Background: each rope of a flying camera ends on a drum between two cheek plates. Forty drums a year.

What it must do:
- Hold a 4 mm aramid rope that works at 1.2 kN and breaks at 12 kN, without a knot or a hard clamp. A soft clamp beside the drum holds the tail with 400 N.
- Let the rope leave 37 mm from the drum's centre, so that its pull passes through the anchor's hinge.
- Fit between cheeks 20 mm apart and 4 mm thick, each with a 55 mm bore round the drum's axis and an outer ring of 78 mm.
- Take M3 screws from both cheeks, through 3.4 mm holes, on a 31.5 mm radius, at 45°, 75°, 135°, 225° and 315°.
- Be re-roped on site, in rain and dust.

The tail's 400 N has to become more than 12 kN, a factor of 30. On a plain drum with friction of 0.08, three and a half turns give only e^(0.08 × 22) = 6. A 60° V-groove doubles the friction, and the same turns give 34, or some 13.5 kN.

The groove is a helix of 4.5 mm pitch, so three and a half turns fit in 20 mm. Its root is 69 mm across and 1.6 mm wide. The rope rests on both flanks, clear of the root, with its centre 37.1 mm out.

At the drum's ends that takes small chamfers. At 2.2 mm they would cut the outer flank away under the first and last third of a turn, and leave the rope on a sharp edge. Only 2.9 turns would be sure of both flanks; with the other 0.6 counted as plain drum, the factor would be e^(0.16 × 18 + 0.08 × 4) = 24.5, or 9.8 kN, less than the rope's 12 kN. So the chamfers are 0.5 mm, which leaves both flanks whole where the rope bears, and the cheeks back the outer ones.

Beyond the rope's turns the groove runs out through the end faces, and would leave a thin edge there that could cut the rope while it is wound on. A 3 mm end mill takes that edge away, 1.2 mm deep, from some 18° past the rope's turns. The corners it leaves are rounded by hand before anodising.

That is a lathe part, threaded like a coarse screw. Spigots on both ends carry the pull into the cheeks; the screws hold the cheeks on and stop the drum turning. At 54.6 mm the spigots would have 0.2 mm of play all round, as much as the screws in their 3.4 mm holes, so the screws would meet the pull first. So the spigots are 54.95 mm, measured after anodising, which leaves them 0.025 mm all round. The 52 mm bore saves weight. I choose 7075 because just 1.5 mm stays between screw holes and groove root, and hard anodising against wear by the rope.

The model, in build123d:

```python
"""Anchor drum. Three and a half turns of rope wedge in its helical V-groove, which takes nearly all of the pull by friction."""

import math
from build123d import *

PLAY = 0.2
DRUM_D = 73
DRUM_BORE = 52
DRUM_SPIGOT, SPIGOT_PLAY = 55, 0.05  # the cheeks' bore, and the play in it after anodising: less than the screws have
DRUM = 20
CHEEK = 4
DRUM_SCREW_R = 31.5
DRUM_SCREWS = (45, 135, 225, 315)
TAIL_MOUNT = (45, 75)
ROPE_PITCH, VEE_ROOT_D, VEE_ROOT, VEE_ANGLE, VEE_CHAMFER = 4.5, 69, 1.6, 60, 0.5  # the groove under the rope's turns; a larger chamfer would cut its outer flanks
EDGE_CUTTER, EDGE_DEPTH = 3, 1.2  # for the thin edges where the groove runs out
HANGING = (Align.CENTER, Align.CENTER, Align.MAX)


def circle(radius, angles, z, centre=(0, 0)):
    return [(centre[0] + radius * math.cos(math.radians(a)), centre[1] + radius * math.sin(math.radians(a)), z) for a in angles]


def hole(places, d, depth):
    with Locations(*places):
        Cylinder(d / 2, depth, align=HANGING, mode=Mode.SUBTRACT)


def turned(*points):
    """A revolve about Z through (diameter, z); a third number chamfers that corner."""
    outline = []
    for k, (d, z, *edge) in enumerate(points):
        here = Vector(d / 2, z)
        beside = [Vector(p[0] / 2, p[1]) for p in (points[k - 1], points[(k + 1) % len(points)])]
        outline += [here + (p - here).normalized() * edge[0] for p in beside] if edge else [here]
    with BuildSketch(Plane.XZ, mode=Mode.PRIVATE) as half:
        Polygon(*[(p.X, p.Y) for p in outline], align=None)
    revolve(half.sketch, Axis.Z)


def drum_blank():
    half, end, pilot = DRUM / 2, DRUM / 2 + CHEEK - PLAY, DRUM_SPIGOT - SPIGOT_PLAY
    turned((DRUM_BORE, -end), (pilot, -end, 0.3), (pilot, -half), (DRUM_D, -half, VEE_CHAMFER), (DRUM_D, half, VEE_CHAMFER), (pilot, half), (pilot, end, 0.3), (DRUM_BORE, end))


root, out = VEE_ROOT_D / 2, DRUM_D / 2 + PLAY
mouth = VEE_ROOT / 2 + (out - root) * math.tan(math.radians(VEE_ANGLE / 2))
with BuildPart() as part:
    drum_blank()
    with BuildSketch(Plane.XZ, mode=Mode.PRIVATE) as vee:
        Polygon((root, -VEE_ROOT / 2), (out, -mouth), (out, mouth), (root, VEE_ROOT / 2), align=None)
    with BuildLine(mode=Mode.PRIVATE):
        path = Helix(ROPE_PITCH, ROPE_PITCH, root)
    turn = sweep(vee.sketch, path, is_frenet=True, mode=Mode.PRIVATE)
    for k in range(-3, 3):
        add(Pos(0, 0, k * ROPE_PITCH) * turn, mode=Mode.SUBTRACT)
    for face, start in ((DRUM / 2, -70), (-DRUM / 2, -20)):  # the rope's turns end at -90 degrees above and at 90 below
        with BuildSketch(Plane.XY.offset(face), mode=Mode.PRIVATE) as thin_edge:
            with BuildLine(mode=Mode.PRIVATE):
                arc = CenterArc((0, 0), root + EDGE_CUTTER / 2 - 0.05, start, 90)  # just below the groove's root
            SlotArc(arc, EDGE_CUTTER)
        extrude(thin_edge.sketch, EDGE_DEPTH, both=True, mode=Mode.SUBTRACT)
    hole(circle(DRUM_SCREW_R, DRUM_SCREWS + TAIL_MOUNT[1:], DRUM / 2), 3, DRUM)

result = part.part
```
